The body of a 20 g indoor toy quadcopter. Datum: floor midway between the rotors, y to the nose, z up, mm.
- Four motors, 6 × 15, axes (±27, ±27), upper faces at z 17.3. A guard presses on round each: bore 7.72 from z 12.5 to 15, with a slot 1.5 wide up to z 13.75, facing the centre.
- Two 0.45 wires run from under each motor to the board.
- Board: 0.8 thick, underside z 11.6, locating holes 1.3 at (−10.2, 4.6) and (9.6, −7.2).
- Canopy: 27 × 38, foot at z 12.3. Its 1.4 screws at (±10.2, 0) and (0, 13.8) have heads at z 9.4.
- Pouch cell 15 × 6 × 28, underside z 3.5, front y 11.5, inserted from the tail.
- Lamps, 3 diameter, pass at (±3.7, 14.1) and (±10.3, −3.7); two 1.3 leads at (10.3, 4 ± 1).
- Thrust 0.13 N per rotor; falls of 1.5 m.
- 200,000 a year.

Falls decide the material: polypropylene flexes where a stiffer plastic would crack. One injection moulding replaces arms, motor mounts, feet and cell holder, and has no undercut.

The arms are channels open below with 0.8 mm walls, so the core forms them and the wires lie inside. A slotted rib grips each pair.

Each pod is bored from above. The bore starts at 6.04 mm and has draft, so six ribs, 5.9 mm across, do the gripping: the two over the feet are straight for 2.6 mm, the other four, which begin with the pod's wall at z 4, for 0.9 mm. The motor stands on two ledges and a 0.9 mm tie, which take a fall on the propeller. Six ribs on the neck, 7.8 mm across, hold the guard, and a 1.4 mm key on the arm sets its direction.

The cell bay is 15.3 mm wide. Its walls are the beam between front and rear arms. A window 11 mm wide in floor and front lets a finger push the cell out. Pegs of 1.15 mm locate the board.

The model, in CadQuery:

```python
"""Frame."""

import math
import cadquery as cq

MOTOR_PITCH = 54
ARM = MOTOR_PITCH / math.sqrt(2)
DIAGONALS = (45, 135, 225, 315)  # front right, front left, rear left, rear right
CRAFT_WALL = 0.8
ARM_PARTING = 6.8  # lower edge of the arms
MOTOR_L = 15
POD_D = 8  # leaves a wall that fills round the drafted bore
POD_H = 18
POD_LIP = 0.7
POD_BORE, POD_DRAFT = 6.04, 0.55
GRIP_BORE, GRIP_L, GRIP_RIBS, GRIP_RIB_D = 5.9, 2.6, 6, 0.8  # crush ribs grip the can; over GRIP_L they have no draft
POD_NECK_D, POD_NECK_L, NECK_RIBS_D = 7.7, 2.3, 7.8  # the drafted neck, and over the straight ribs on it that grip the guard
MOTOR_TOP = POD_H - POD_LIP
MOTOR_FOOT = MOTOR_TOP - MOTOR_L
FOOT_W, FOOT_H = 4, 4
LEDGE_GAP, TIE_W, TIE_T = 4.4, 1.6, 0.9  # the motor stands on a ledge of each foot and on the tie between them
FLUTE_D, FLUTE_DEPTH = 3, 0.07
ARM_ROOT, ARM_ROOT_W, ARM_END_W, ARM_LEAN = 9, 5.2, 4.2, 10  # widths at the lower edge
ARM_TOPS = ((ARM_ROOT, 12.2), (19, 12.2), (ARM, 11.4))  # radius, height
SLIT_FROM, SLIT_TO, SLIT_Z, SLIT_WEB = 19, 24, 9.8, 1.5
GUSSET_L, GUSSET_Z, ROOT_STEP, ROOT_DRAFT = 9, 4.4, 0.06, 3.2
ROOT_SPREAD = 1.01  # the deck's outline grows by this down to the parting, as draft
KEY_W, KEY_REACH, KEY_TOP = 1.4, 4.6, 13.6
PINCH_AT, PINCH_Z, PINCH_W = 28, 8.4, 1.05  # a rib in the arm whose V slot grips the two motor wires
DECK_Z, RIM_Z = 9.8, 12.2
DECK_TOP = DECK_Z + CRAFT_WALL
TAB_X, TAB_Y, TAB_W = 15, -6, 2.4
CELL_W = 15
CELL_L = 28
CELL_Z, CELL_REAR = 3.5, -16.5
BAY_W, BAY_REAR, BAY_FRONT = CELL_W + 0.3, -12.4, CELL_REAR + CELL_L
BAY_MOUTH = -11.9  # where the bay's floor and walls begin
THUMB_W, THUMB_REACH, THUMB_TOP = 11, 8, 7.6  # a window in the bay's front and floor, through which a finger pushes the cell out
BOARD_Z, BOARD_T = 11.6, 0.8
BOARD_PEGS = ((-10.2, 4.6), (9.6, -7.2))
BOARD_PEG_D = 1.15
PEG_POST_D = 2.2
CANOPY_SCREWS = ((-10.2, 0), (10.2, 0), (0, 13.8))
SMALL_CLEAR = 1.6
SMALL_BOSS = 3
CANOPY_SEAT = 9.4
PIGTAIL_AT = (10.3, 4)
PLUG_PITCH = 2
LEAD_D = 1.3
WIRE_RISE = 15.9
LED_D = 3
HEAD_LAMPS, TAIL_LAMPS = (((-3.7, 14.1), 45), ((3.7, 14.1), 135)), (((-10.3, -3.7), 90), ((10.3, -3.7), 90))  # place, turn; they hang through the deck
TRAY_WALL = 0.95
SPINE = ((-19, 4.7, 15.0), (-14.5, 5.8, 17.0), (-10, 7.4, 19.0), (-5, 9.3, 20.5), (1, 10.5, 21.3), (6, 10.7, 21.5), (10, 9.9, 20.9), (14.5, 7.6, 18.7), (19.5, 4.6, 15.6))
FLANKS = ((-16.5, 8.0, 14.8), (-12, 10.2, 16.4), (-7, 12.7, 17.9), (-3, 13.5, 18.5), (3, 13.5, 18.5), (7, 12.7, 17.9), (12, 10.2, 16.4), (16.5, 8.0, 14.8))
HOOD = ((7, 4.8, 16.8), (11.5, 4.5, 16.9), (14.5, 4.0, 16.1), (17.8, 3.1, 14.6))
COLLAR_Z = 12.5
NECK_TOP = COLLAR_Z + POD_NECK_L
Z_AXIS = ((0, 0, 0), (0, 0, 1))


def tan(degrees):
    return math.tan(math.radians(degrees))


def polar(radius, degrees, across=0):
    c, s = math.cos(math.radians(degrees)), math.sin(math.radians(degrees))
    return (radius * c - across * s, radius * s + across * c)


def lofted(rings):
    """A solid with flat sides through closed rings of points."""
    wires = [cq.Wire.makePolygon([cq.Vector(*p) for p in ring], close=True) for ring in rings]
    return cq.Workplane(obj=cq.Solid.makeLoft(wires, True))


def peg(at, d, z0, z1, draft=0.0):
    """A round pin of diameter d at z0 that widens by its draft toward z1."""
    height = abs(z1 - z0)
    foot, way = cq.Vector(*at, z0), cq.Vector(0, 0, math.copysign(1, z1 - z0))
    if draft:
        return cq.Workplane(obj=cq.Solid.makeCone(d / 2, d / 2 + height * tan(draft), height, foot, way))
    return cq.Workplane(obj=cq.Solid.makeCylinder(d / 2, height, foot, way))


def block(x0, x1, y0, y1, z0, z1, draft=0.0):
    """A box with these sides at z0, which widens by its draft toward z1."""
    more = abs(z1 - z0) * tan(draft)
    return (
        cq.Workplane("XY", origin=((x0 + x1) / 2, (y0 + y1) / 2, z0))
        .rect(x1 - x0, y1 - y0)
        .workplane(offset=z1 - z0)
        .rect(x1 - x0 + 2 * more, y1 - y0 + 2 * more)
        .loft(ruled=True)
    )


def arch(x, half, top, foot, power, slope):
    """A section of the canopy across X: an arch of that fullness whose sides lean in by slope."""
    high = top - foot
    lean = min(slope * high, 0.6 * half)
    turns = [k * math.pi / 400 for k in range(401)]
    rise = [abs(math.sin(t)) ** (2 / power) if 0 < k < 400 else 0 for k, t in enumerate(turns)]
    fine = [cq.Vector(x, (half - lean * r) * math.copysign(abs(math.cos(t)) ** (2 / power), math.cos(t)), foot + high * r) for t, r in zip(turns, rise)]
    run = [0]
    for a, b in zip(fine, fine[1:]):
        run.append(run[-1] + (b - a).Length)
    points = [fine[0]]
    for k in range(1, 16):
        s = run[-1] * k / 16
        i = sum(r <= s for r in run) - 1
        points.append(fine[i] + (fine[i + 1] - fine[i]) * ((s - run[i]) / (run[i + 1] - run[i])))
    points.append(fine[-1])
    ways = [cq.Vector(0, -lean, way * high).normalized() * (run[-1] / 16) for way in (1, -1)]
    curve = cq.Edge.makeSpline(points, tangents=ways, parameters=list(range(17)), scale=False)
    return cq.Wire.assembleEdges([curve, cq.Edge.makeLine(fine[-1], fine[0])])


def evened(rows, count=22):
    """Rows at even steps, on curves that pass through the given ones and never overshoot them."""
    steps = [math.dist(a, b) for a, b in zip(rows, rows[1:])]
    rates = [[(v - u) / h for u, v in zip(a, b)] for a, b, h in zip(rows, rows[1:], steps)]
    slopes = [rates[0], *([2 * p * q / (p + q) if p * q > 0 else 0 for p, q in zip(a, b)] for a, b in zip(rates, rates[1:])), rates[-1]]
    out = []
    for i in range(count):
        s, k = i * sum(steps) / (count - 1), 0
        while k < len(steps) - 1 and s > steps[k]:
            s, k = s - steps[k], k + 1
        t, h = s / steps[k], steps[k]
        out.append([(1 + 2 * t) * (1 - t) ** 2 * a + t * (1 - t) ** 2 * h * p + t * t * (3 - 2 * t) * b + t * t * (t - 1) * h * q for a, b, p, q in zip(rows[k], rows[k + 1], slopes[k], slopes[k + 1])])
    return out


def vault(rows, wall, power, lean, domes, sink):
    """A smooth vault on the canopy's rim through rows (station, half width, top). domes: how deep each end is rounded; sink: how far it reaches below the rim; wall: the room inside it."""
    def rate(k, i):
        a, b = rows[max(k - 1, 0)], rows[min(k + 1, len(rows) - 1)]
        return (b[i] - a[i]) / (b[0] - a[0])
    foot = RIM_Z - sink - 0.3 * bool(wall)
    side = math.hypot(1, tan(lean)) - 0.4 * tan(lean)
    laid = [(x, half - wall * side * math.hypot(1, rate(k, 1)), top - wall * math.hypot(1, rate(k, 2))) for k, (x, half, top) in enumerate(rows)]
    for way, depth in zip((1, -1), domes):
        (x, half, top), *rest = laid[::way]
        if depth:
            end = [(x + way * (wall + (depth - wall) * (1 - math.sqrt(1 - f * f))), half * f, foot + (top - foot) * f) for f in (0.3, 0.45, 0.6, 0.75, 0.88, 0.96)]
            laid = (end + rest)[::way]
    return cq.Solid.makeLoft([arch(x, half, top, foot, power, tan(lean)) for x, half, top in evened(laid)])


def canopy_body(wall=0.0):
    """Spine, flanks and the four hoods over the arm roots; with a wall, the room under them."""
    hood = vault(HOOD, wall, 2.8, 8, (0, 2.2), 0.2)
    flanks = vault(FLANKS, wall, 3.0, 5, (2.5, 2.5), 0.4).rotate(*Z_AXIS, 90)
    spine = vault(SPINE, wall, 12, 28, (2.6, 2.6), 0.3).rotate(*Z_AXIS, 90)
    whole = flanks.fuse(spine).Solids()[0]
    return whole.fuse(*[hood.rotate(*Z_AXIS, a) for a in DIAGONALS]).Solids()[0]


def canopy_plan(wall=0.0):
    """The canopy's foot print, on z = 0."""
    level = cq.Face.makePlane(100, 100, cq.Vector(0, 0, RIM_Z), cq.Vector(0, 0, 1))
    return level.intersect(canopy_body(wall)).Faces()[0].translate(cq.Vector(0, 0, -RIM_Z))


def slab(plan, z0, z1):
    return cq.Workplane(obj=cq.Solid.extrudeLinear(plan.translate(cq.Vector(0, 0, z0)), cq.Vector(0, 0, z1 - z0)))


def arm_width(x):
    return ARM_ROOT_W + (ARM_END_W - ARM_ROOT_W) * (x - ARM_ROOT) / (ARM - ARM_ROOT)


def between_arms(more, z0, z1, reach=30, draft=0.0):
    """The wedge between the two right arms, kept clear of them by more at z0 and by its draft above."""
    rings = []
    for z in (z0, z1):
        corners = [polar(x, 45, -arm_width(x) / 2 - more - (z - z0) * tan(draft)) for x in (ARM_ROOT - 3, reach)]
        rings.append([(x, y, z) for x, y in corners] + [(x, -y, z) for x, y in corners[::-1]])
    return lofted(rings)


def arm_body(wall=0.0, below=0.0):
    """An arm along +x, or with a wall the wire channel under it, carried on down by below."""
    rings = []
    for x, top in ARM_TOPS:
        low = arm_width(x) / 2 - wall
        side = [(low + below * tan(1 if wall else -1), ARM_PARTING - below), (low, ARM_PARTING), (low - (top - wall - ARM_PARTING) * tan(ARM_LEAN), top - wall)]
        rings.append([(x, y, z) for y, z in side] + [(x, -y, z) for y, z in side[::-1]])
    return lofted(rings)


def turned(*profile):
    """A round part from its half section (radius, height)."""
    return cq.Workplane("XZ").polyline(profile).close().revolve(360, (0, 0, 0), (0, 1, 0))


def make_pod():
    """A motor pod round the z axis, still without its bore."""
    r = GRIP_RIB_D / 2
    belly, neck, shoulder = POD_D / 2, POD_NECK_D / 2, COLLAR_Z - 0.1
    pod = turned((0, 0), (belly - 0.12, 0), (belly, ARM_PARTING), (belly - 0.08, shoulder), (neck, shoulder), (neck - 0.05, NECK_TOP), (0, NECK_TOP))
    rib = turned((0, shoulder), (r, shoulder), (r, NECK_TOP - 0.7), (r - 0.15, NECK_TOP - 0.1), (0, NECK_TOP - 0.1))
    for k in range(GRIP_RIBS):
        pod = pod.union(rib.translate((*polar((NECK_RIBS_D - GRIP_RIB_D) / 2, (k + 0.5) * 360 / GRIP_RIBS), 0)))
    for z, draft in ((FOOT_H - 1, 2), (shoulder, 0.7)):  # the gap between the feet runs on up the outer side as a flute
        pod = pod.cut(peg((belly + FLUTE_D / 2 - FLUTE_DEPTH, 0), FLUTE_D, ARM_PARTING, z, draft))
    # two prong feet, across the arm
    toe_x, toe_z = polar(FOOT_W / 2, -3)
    feet = (
        cq.Workplane("XZ")
        .moveTo(-toe_x, FOOT_W / 2 + toe_z)
        .threePointArc((0, 0), (toe_x, FOOT_W / 2 + toe_z))
        .lineTo(FOOT_W / 2 + 0.16, FOOT_H + 1)
        .lineTo(-FOOT_W / 2 - 0.16, FOOT_H + 1)
        .close()
        .extrude(6, both=True)
    )
    pod = pod.cut(cq.Workplane("XY", origin=(0, 0, FOOT_H / 2 - 1)).box(12, 12, FOOT_H + 2).cut(feet))
    pod = pod.cut(block(-POD_D, POD_D, -LEDGE_GAP / 2, LEDGE_GAP / 2, MOTOR_FOOT - TIE_T, -1, 1))
    for x0, x1 in ((-POD_D, -TIE_W / 2), (TIE_W / 2, POD_D)):  # the motor's wires pass beside the tie
        pod = pod.cut(block(x0, x1, 0.1 - LEDGE_GAP / 2, LEDGE_GAP / 2 - 0.1, MOTOR_FOOT + 0.1, 0, 1))
    return pod


def make_bore():
    """The room for the motor, which goes in from above."""
    r, seat = GRIP_RIB_D / 2, MOTOR_FOOT + GRIP_L
    bore = peg((0, 0), POD_BORE, MOTOR_FOOT, POD_H, POD_DRAFT)
    rib = turned((0, 0), (r, 0), (r, seat), (r / 2, seat + GRIP_L), (0, seat + GRIP_L))  # it runs out upward, as a lead-in
    for k in range(GRIP_RIBS):
        bore = bore.cut(rib.translate((*polar((GRIP_BORE + GRIP_RIB_D) / 2, (k + 0.5) * 360 / GRIP_RIBS), 0)))
    return bore


def arm_with_pod():
    # the underside sweeps down into the pod
    underside = (
        cq.Workplane("XZ")
        .moveTo(0, ARM_PARTING)
        .lineTo(ARM - GUSSET_L, ARM_PARTING)
        .tangentArcPoint((ARM - 3, GUSSET_Z + 0.2), relative=False)
        .lineTo(ARM + 1, GUSSET_Z + 0.2)
        .lineTo(ARM + 1, 0)
        .lineTo(0, 0)
        .close()
        .extrude(4, both=True)
    )
    arm = (
        arm_body(below=ARM_PARTING - GUSSET_Z)
        .cut(underside)
        .union(block(ARM - KEY_REACH, ARM, -KEY_W / 2, KEY_W / 2, KEY_TOP, ARM_TOPS[-1][1] - 0.3, 1))  # keys the guard
        .cut(arm_body(CRAFT_WALL, below=4))
        .union(block(PINCH_AT - 0.4, PINCH_AT + 0.4, -1.5, 1.5, PINCH_Z, RIM_Z - 1, 1).intersect(arm_body(below=1)))
        .cut(block(PINCH_AT - 1, PINCH_AT + 1, -PINCH_W / 2, PINCH_W / 2, PINCH_Z, RIM_Z - 1.5, -5))
    )
    for y in (SLIT_WEB / 2, -SLIT_WEB / 2 - 3):
        arm = arm.cut(block(SLIT_FROM, SLIT_TO, y, y + 3, SLIT_Z, RIM_Z + 1))
    return arm.union(make_pod().translate((ARM, 0, 0))).cut(make_bore().translate((ARM, 0, 0)))


def bay_room():
    return block(-BAY_W / 2, BAY_W / 2, BAY_REAR, BAY_FRONT, CELL_Z, RIM_Z + 1, 0.6)


def thumb_window():
    """The opening in the floor and the front wall of the cell bay."""
    return (
        cq.Workplane("XY", origin=(0, BAY_FRONT - THUMB_REACH + THUMB_W, CELL_Z - CRAFT_WALL - 0.1))
        .slot2D(2 * THUMB_W, THUMB_W, 90)
        .extrude(THUMB_TOP - CELL_Z + CRAFT_WALL + 0.1, taper=4)
    )


def make_frame():
    tray = slab(canopy_plan(TRAY_WALL), DECK_TOP, RIM_Z + 1)
    plan = canopy_plan()
    side, rim = BAY_W / 2 + CRAFT_WALL, plan.outerWire()
    roots = cq.Solid.makeLoft([rim.scale(ROOT_SPREAD).translate(cq.Vector(0, 0, ARM_PARTING)), rim.translate(cq.Vector(0, 0, DECK_Z))], True)
    frame = slab(plan, DECK_Z, RIM_Z).union(cq.Workplane(obj=roots))

    wedge = between_arms(ROOT_STEP, ARM_PARTING - 0.1, DECK_Z, draft=ROOT_DRAFT)
    channel = arm_body(CRAFT_WALL, below=4).intersect(block(0, ARM + 1, -ARM_ROOT_W, ARM_ROOT_W, 0, DECK_Z))
    for a in DIAGONALS:  # under the deck only the arms' roots stay
        frame = frame.cut(wedge.rotate(*Z_AXIS, a - 45)).cut(channel.rotate(*Z_AXIS, a))
    arm = arm_with_pod()
    for a in DIAGONALS:
        frame = frame.union(arm.rotate(*Z_AXIS, a))
    frame = frame.cut(tray)

    # side tabs
    tabs = (
        cq.Workplane("XY", origin=(0, 0, RIM_Z - 1))
        .pushPoints([(-TAB_X + 1.4, TAB_Y), (TAB_X - 1.4, TAB_Y)])
        .rect(2.8, TAB_W)
        .extrude(0.9)
        .edges("|Z")
        .fillet(0.7)
    )
    frame = frame.union(tabs)

    # the cell bay, whose walls and floor are the beam between front and rear arms
    frame = frame.union(block(-side, side, BAY_MOUTH, BAY_FRONT + CRAFT_WALL, CELL_Z - CRAFT_WALL, DECK_Z + 0.1, 0.6))
    pin = turned((0, 0), (BOARD_PEG_D / 2, 0), (BOARD_PEG_D / 2, BOARD_T), (BOARD_PEG_D / 2 - 0.2, BOARD_T + 0.4), (0, BOARD_T + 0.4))
    for at in BOARD_PEGS:  # they carry and locate the board
        frame = frame.union(peg(at, PEG_POST_D, BOARD_Z, DECK_TOP - 0.1, 1)).union(pin.translate((*at, BOARD_Z)))
    for at in CANOPY_SCREWS:
        frame = frame.union(peg(at, SMALL_BOSS, CANOPY_SEAT, BOARD_Z)).cut(peg(at, SMALL_CLEAR, DECK_Z - 1, RIM_Z))
    frame = frame.cut(bay_room()).cut(thumb_window())

    # holes for the lamps, and a close slot that keeps the pigtail from bending at its solder
    under_deck = cq.Workplane("XY", origin=(0, 0, DECK_Z - 0.1))
    lamps = under_deck.pushPoints([at for at, _ in HEAD_LAMPS + TAIL_LAMPS]).circle(LED_D / 2 + 0.12).extrude(CRAFT_WALL + 0.2)
    frame = frame.cut(lamps)
    pigtail = (
        cq.Workplane("XY", origin=(*PIGTAIL_AT, DECK_Z - 0.1))
        .slot2D(PLUG_PITCH + LEAD_D + 0.05, LEAD_D + 0.05, 90)
        .extrude(CRAFT_WALL + 0.2)
    )
    frame = frame.cut(pigtail)

    rise = block(WIRE_RISE - 1, WIRE_RISE + 0.65, -1.05, 1.05, DECK_Z - 0.3, DECK_TOP + 0.1, 1)
    for a in DIAGONALS:  # the motor wires rise through the deck
        frame = frame.cut(rise.rotate(*Z_AXIS, a))
    return frame


result = make_frame()
```
